In the dry motor box of a pool cleaner, a small gear on each gear motor drives an acetal wheel of 38 teeth, module 1.5, pressure angle 20 degrees, on a centre distance of 42 mm. The motor's shaft is 8 mm thick, with a flat 3 mm from its axis over the last 16 mm. Measured from the motor's mounting face, the shaft ends at 22 mm, the bracket at 3 mm, and the wheel's teeth lie from 8.5 to 20.5 mm, the first 8 mm of them straight. The gear turns at 95 rpm and passes up to 1.66 N m in both directions. 10,000 a year are wanted.

The centre distance leaves 2 × 42 / 1.5 - 38 = 18 teeth, just enough to avoid undercut at 20 degrees.

Pressed and sintered steel suits a plain spur gear at 10,000 a year. Teeth and D-shaped bore come from the die and its core rod, with no cutting. Both faces are flat, so simple punches do.

At 1.66 N m the tooth force is 1.66 / 0.0135 = 123 N. Over the wheel's 8 mm of straight teeth that gives 123 / (8 × 1.5 × 0.31) = 33 MPa at the root, which is low for this steel.

The gear is 14 mm wide and stands 1 mm past the wheel at each side, so small errors along the shaft don't shorten the contact. The teeth are thinned for a share of 0.25 mm backlash. The bore has 0.06 mm of play. The flat carries the torque, and retaining compound keeps the gear from creeping along the shaft.

CAD program (build123d, mm):

```python
"""Pinion. The shaft's flat drives it; retaining compound keeps it in place.
z = 0 is its face towards the motor, 7.5 mm from the motor's mounting face."""

import math
from build123d import *

SHAFT_D = 8
MODULE = 1.5
PINION_TEETH = 18
BACKLASH = 0.25
PINION_W = 14
PINION_PLAY = 0.06
SHAFT_FLAT = 3


def polar(r, degrees):
    return Vector(r * math.cos(math.radians(degrees)), r * math.sin(math.radians(degrees)))


def gear_outline(teeth):
    """Involute spur teeth at 20 degrees, the first one on +x."""
    pitch = MODULE * teeth / 2
    base, root, tip = pitch * math.cos(math.radians(20)), pitch - 1.25 * MODULE, pitch + MODULE
    involute = lambda r: math.tan(a := math.acos(min(base / r, 1))) - a
    half = lambda r: math.degrees((math.pi * MODULE - BACKLASH) / 4 / pitch + involute(pitch) - involute(r))
    low, edges = max(base, root + 0.4), []
    for at in (360 * k / teeth for k in range(teeth)):
        flank = lambda side: [polar(r, at + side * half(r)) for r in (low, pitch, tip)]
        before, after, foot = flank(-1), flank(1), half(low) + 30 / teeth * 0.5
        edges += [Edge.make_line(polar(root, at - foot), before[0]), Edge.make_three_point_arc(*before), Edge.make_line(before[2], after[2]),
                  Edge.make_three_point_arc(*after[::-1]), Edge.make_line(after[0], polar(root, at + foot)),
                  Edge.make_line(polar(root, at + foot), polar(root, at + 360 / teeth - foot))]
    return Face(Wire(edges))


def flatted(d=SHAFT_D, flat=SHAFT_FLAT, play=0):
    """The section of a motor shaft with its flat."""
    with BuildSketch() as section:
        Circle((d + play) / 2)
        with Locations((flat + play / 2, 0)):
            Rectangle(d, d, align=(Align.MIN, Align.CENTER), mode=Mode.SUBTRACT)
    return section.sketch


with BuildPart() as pinion:
    extrude(gear_outline(PINION_TEETH) - flatted(play=PINION_PLAY), PINION_W, (0, 0, 1))

result = pinion.part
```
